Design the support for the knob end of a worm shaft in a tilting optical stage. It mounts on the end face of a cradle; dimensions are from that face and from the shaft's axis.

- Cradle: 13.5 mm bore on the axis, M3 threads 9.5 mm to either side, 6.5 mm deep.
- Bush, pressed into this part: 8.03 mm across and 5 mm long, with a flange 12 mm across and 2 mm thick. The flange lies inside the cradle's bore, level with its face.
- Shaft: 5.95 mm across, running on through to a knob that starts 12.5 mm out.
- Mesh setting: the axis must shift 0.3 mm each way and then be held.
- Available height: 8 mm below the axis, 11 mm above.
- Forcing the knob against the stop pushes the bush's flange outward with up to 325 N.
- It sits in view near laser beams.
- Quantity: 1,000 a year.

The bush goes in from the cradle side, so outward thrust seats its flange against the block and the press fit carries none of it. The flange bears on about 63 mm², which makes 325 / 63 = 5 MPa, an easy load for 6061-T6.

The 8 mm bore is reamed right through: it grips the bush by 0.03 mm and leaves the shaft free beyond it. The block is 10 mm thick, 2.5 mm short of the knob.

Screw holes of 3.6 mm let M3 screws move 0.3 mm each way for the mesh. The ears around them are 7 mm thick, so the 3 mm screw heads end level with the front face. The block reaches 7.5 mm below the axis, which still leaves 0.2 mm when it is shifted fully down.

It is milled from bar, and black anodising keeps it from throwing back stray light.

The model, in OpenSCAD:

```openscad
// Bearing block.

$fn = 96;

BUSH_D = 8;
SHIFT_HOLE = 3.6;  // the block shifts 0.3 each way on its M3 screws to set the mesh
BLOCK_T = 10;
BLOCK_W = 13;
BLOCK_H = 15;
EAR_W = 24.5;
EAR_T = 7;
BLOCK_SCREW_Y = 9.5;
EAR_TOP = 2.8;
EAR_LIP = 2;
EAR_R = 3.5;
eps = 0.01;

function mirrored(half) =
    concat(half, [for (i = [len(half) - 1 : -1 : 0]) [-half[i][0], half[i][1], half[i][2]]]);

function unit(v) = v / norm(v);

// The arc of radius r that rounds corner p between its neighbours a and b.
function corner_arc(a, p, b, r) =
    let (
        u = unit(a - p),
        v = unit(b - p),
        half_angle = acos(u * v) / 2,
        centre = p + unit(u + v) * r / sin(half_angle),
        start = p + u * r / tan(half_angle) - centre,
        from = atan2(start[1], start[0]),
        turn = (180 - 2 * half_angle) * sign(cross(-u, v)),
        steps = ceil(abs(turn) * $fn / 360)
    )
    [for (i = [0 : steps]) centre + r * [cos(from + turn * i / steps), sin(from + turn * i / steps)]];

// A face from its [x, y, radius] corners.
module rounded(corners) {
    n = len(corners);
    xy = [for (c = corners) [c[0], c[1]]];
    polygon([
        for (i = [0 : n - 1])
            each corner_arc(xy[(i + n - 1) % n], xy[i], xy[(i + 1) % n], corners[i][2])
    ]);
}

BLOCK_OUTLINE = mirrored([
    [EAR_W / 2, -BLOCK_H / 2, 0.5],
    [EAR_W / 2, EAR_TOP, 0.5],
    [8.4, EAR_TOP, 1.6],
    [7.6, 4.3, 2.5],
    [BLOCK_W / 2, 5.4, 1.6],
    [BLOCK_W / 2, BLOCK_H / 2, 1]
]);

module block() {
    difference() {
        linear_extrude(BLOCK_T)
            rounded(BLOCK_OUTLINE);

        // recesses for the screw heads
        for (x = [-BLOCK_W, BLOCK_W])
            translate([x, EAR_LIP, EAR_T])
                linear_extrude(BLOCK_T)
                    offset(r = EAR_R)
                        square([BLOCK_W - 2 * EAR_R, BLOCK_H - 2 * EAR_R], center = true);

        translate([0, 0, -eps])
            cylinder(d = BUSH_D, h = BLOCK_T + 2 * eps);

        for (x = [-BLOCK_SCREW_Y, BLOCK_SCREW_Y])
            translate([x, 0, -eps])
                cylinder(d = SHIFT_HOLE, h = BLOCK_T + 2 * eps);
    }
}

block();
```
